A 9.8 kg switch unit plugs onto overhead busway. Before its contacts meet the bars, a guide on its back must enter the duct, and only the right way round.

Positions in mm: across from the unit's centre, along from the contacts' centreline, back from the unit's back plate. The duct's face is 21 back.
- The guide's slot is 10 wide, centred 104 across, and runs from 33 toward the line end to 53 toward the load end. The duct's other slot, 66 long, must refuse it.
- A lock bar uses the same slot, from 100.1 to 102.6 across.
- The back plate offers a seat from 87.5 to 110.5 across and 32.5 either way along. A 4.8 screw tip stands out of it at 95.5 across, on the centreline.
- Contacts reach 88.5 back; the guide leads them by at least 5.
- The tip survives the unit's weight, 96 N, sideways.
- Needed: 1,000 a year.

An angle of 2.5 mm steel fits the narrow slot beside the lock bar. It is laser-cut, bent once, welded to the back plate by its foot and powder coated.

- The blade reaches 95.5 mm back, 7 mm ahead of the contacts.
- It stands from 105.5 to 108 mm across, 1 mm inside the slot's edge and 2.9 mm from the lock bar.
- A wing on one side widens it from 64 to 83.5 mm. That enters the 86 mm slot and cannot enter the 66 mm one. The wing starts 14 mm back, clear of the bend and ahead of the duct's face.
- The foot is 19 mm wide, with a 6 mm hole over the screw tip.
- Two 16.5 mm holes near the foot leave 31 mm of section. There 96 N at the tip gives 96 x 82 / (31 x 2.5² / 6) = 244 MPa, so S355 is used.
- The tip's corners are rounded at 6 mm to find the slot. A 4.5 mm hole sits near the tip.

The part in OpenSCAD (millimetres):

```openscad
// Short shield. x runs back from the back plate, y inward from 108 across,
// z from the contacts' centreline toward the load end.

$fn = 96;

M4_HOLE = 4.5;
SHIELD_T = 2.5;
SHIELD_FOOT = 19;
SHIELD_SCREW = 12.5;
FAR_SHIELD = [95.5, 64];
SHIELD_KEY = [81.5, 19.5];  // a wing widens the far shield, so that it enters only the larger opening
SHIELD_EYE = 16.5;
SHIELD_EYES = [[13.5, -10.7], [13.5, 10.7]];
CORNER_R = 6;
eps = 0.01;

function arc(c, r, from, to, n = 24) =
    [for (i = [0:n]) let (a = from + (to - from) * i / n) c + r * [cos(a), sin(a)]];

// An L-shaped strip with its outer corner at the origin. The inside radius is one thickness.
module bent(length, foot, t, width) {
    c = [2 * t, 2 * t];
    linear_extrude(width, center = true)
        polygon(concat(
            [[length, 0], [length, t]],
            arc(c, t, 270, 180),
            [[t, foot], [0, foot]],
            arc(c, 2 * t, 180, 270)
        ));
}

// The shield seen from the front, with the wing on its upper side and the far corners rounded.
module outline(length, width, key) {
    top = width / 2 + key[1];
    translate([-1, -width / 2])
        square([length - key[0] + 2, width]);
    hull() {
        translate([length - key[0], -width / 2])
            square([1, width + key[1]]);
        for (y = [-width / 2 + CORNER_R, top - CORNER_R])
            translate([length - CORNER_R, y])
                circle(CORNER_R);
    }
}

// Cutters for holes, within reach of the XY plane.
module holes(d, points, reach = 4) {
    for (p = points)
        translate(p)
            cylinder(d = d, h = 2 * reach, center = true);
}

module shield(length, width, key) {
    difference() {
        intersection() {
            bent(length + eps, SHIELD_FOOT, SHIELD_T, width + 2 * key[1] + 2 * eps);
            rotate([90, 0, 0])
                linear_extrude(2 * SHIELD_FOOT + 2, center = true)
                    outline(length, width, key);
        }
        rotate([90, 0, 0]) {
            holes(SHIELD_EYE, SHIELD_EYES);
            holes(M4_HOLE, [[length - 6.5, 0]]);
        }
        rotate([90, 0, 90])
            holes(6, [[SHIELD_SCREW, 0]]);
    }
}

shield(FAR_SHIELD[0], FAR_SHIELD[1], SHIELD_KEY);
```
